Two of these push buttons sit in the top of each remote, so 400,000 are needed a year. Heights count from the circuit board's top face. A bought tactile switch stands there, with a round plunger that tapers from 3.5 mm at 3.5 mm height to 3 mm at its tip, 14 mm up. It moves 0.25 mm and springs back by itself. The thumb reaches the button through an oblong hole, 11.7 x 6.1 mm and centred on the plunger, in a sloping panel. The panel's outer face is about 14.7 mm up at the hole's middle and 15.2 mm at its high side; its inner face is nowhere lower than about 12 mm near the hole. The thumb should find the button without looking, and the button must not fall out when the remote is turned over or dropped.

The thumb has to feel the button above a sloping panel, so its top stands 15.7 mm above the board: about 1 mm proud in the middle, and still proud at the high side when pressed. A dimple of 7.5 x 2.4 mm and 0.25 mm depth marks the centre.

The body is 11 x 5.4 mm, which leaves 0.35 mm all round in the hole. At its foot a flange of 12.4 x 6.8 mm, 1.05 mm thick, is too big for the hole and keeps the button in.

A bore 3.9 mm deep follows the plunger's taper and is 0.05 mm tight, so the switch's own spring returns the button. A solid block 5.4 mm wide surrounds the bore. Both ends are hollowed to walls of about 1 mm, so that they do not sink.

It is injection moulded in ABS and gated at the flange, under the panel.

CAD program (build123d, mm):

```python
"""Face button. An oblong cap with a dimple on top; z = 0 is its lower edge."""

import math
from build123d import *

KEY_L = 11
KEY_W = 5.4
KEY_Z = 27
KEY_TOP = 32.6
DIMPLE_L, DIMPLE_W, DIMPLE_DEPTH = 7.5, 2.4, 0.25
FLANGE_W = 0.7
FLANGE_T = 1.05
TX_Z, TX_T = 15.3, 1.6  # transmitter board
TX_TOP = TX_Z + TX_T
STEM_TIGHT = 0.05
KEY_CASE, KEY_SWITCH_H, KEY_STEM_D = (6, 6, 3.5), 14, (3.5, 3)  # tactile switch 6 x 6 x 14: its plunger tapers from root to tip


def outline(points):
    """A polygon through points (x, y) or (x, y, corner radius)."""
    at, corners = [Vector(p[:2]) for p in points], []
    for k, (_, _, *radius) in enumerate(points):
        back, ahead = (at[k - 1] - at[k]).normalized(), (at[(k + 1) % len(at)] - at[k]).normalized()
        r, half = sum(radius), math.radians(back.get_angle(ahead)) / 2
        reach, depth = r / math.tan(half), r / math.sin(half) - r
        corners.append([at[k] + back * reach, at[k] + (back + ahead).normalized() * depth, at[k] + ahead * reach] if r else [at[k]])
    with BuildSketch() as sketch:
        with BuildLine():
            for before, corner in zip(corners[-1:] + corners, corners):
                Line(before[-1], corner[0])
                if len(corner) == 3:
                    ThreePointArc(*corner)
        make_face()
    return sketch.face()


def oval(width, length):
    """A round-ended plan along y."""
    with BuildSketch() as sketch:
        SlotOverall(length, width, rotation=90)
    return sketch.face()


def rectangle(x0, x1, y0, y1, r=0):
    return outline([(x0, y0, r), (x1, y0, r), (x1, y1, r), (x0, y1, r)])


def prism(face, z0, z1, draft=0):
    """A plan drawn from z0 to z1; with draft it narrows toward z1."""
    face = face if (face.normal_at().Z > 0) == (z1 > z0) else -face
    with BuildPart() as part:
        extrude(Pos(Z=z0) * face, abs(z1 - z0), taper=draft)
    return part.part


def turned(points, arc=360):
    """A section of points (r, z) or (r, z, corner radius), revolved about z."""
    with BuildPart() as part:
        revolve(Plane.XZ * outline(points), Axis.Z, arc)
    return part.part


def key_plan(by=0):
    return oval(KEY_W - 2 * by, KEY_L - 2 * by).rotate(Axis.Z, 90)


def stem_seat(stem_d, stem_l, depth):
    """A cap's bore, tight on the last depth of a plunger of diameters (root, tip) and that length."""
    root, tip = stem_d
    r = lambda z: (tip + (root - tip) * (depth - z) / stem_l - STEM_TIGHT) / 2
    return turned([(0, 0), (r(0) + 0.2, 0), (r(0.3), 0.3), (r(depth), depth), (0, depth)])


height = KEY_TOP - KEY_Z
with BuildPart() as button:
    add(prism(key_plan(), 0, height, 1))
    fillet(button.faces().sort_by(Axis.Z)[-1].edges(), 0.7)
    add(prism(oval(DIMPLE_W, DIMPLE_L).rotate(Axis.Z, 90), height, height - DIMPLE_DEPTH, 45), mode=Mode.SUBTRACT)
    add(prism(key_plan(-FLANGE_W), 0, FLANGE_T))
    with BuildPart(mode=Mode.SUBTRACT):
        add(prism(key_plan(1), 0, height - 1.2, 1))
        add(prism(rectangle(-KEY_STEM_D[1] / 2 - 1.2, KEY_STEM_D[1] / 2 + 1.2, -KEY_W, KEY_W), height, 0, 1), mode=Mode.SUBTRACT)
    add(stem_seat(KEY_STEM_D, KEY_SWITCH_H - KEY_CASE[2], TX_TOP + KEY_SWITCH_H - KEY_Z), mode=Mode.SUBTRACT)

result = button.part
```
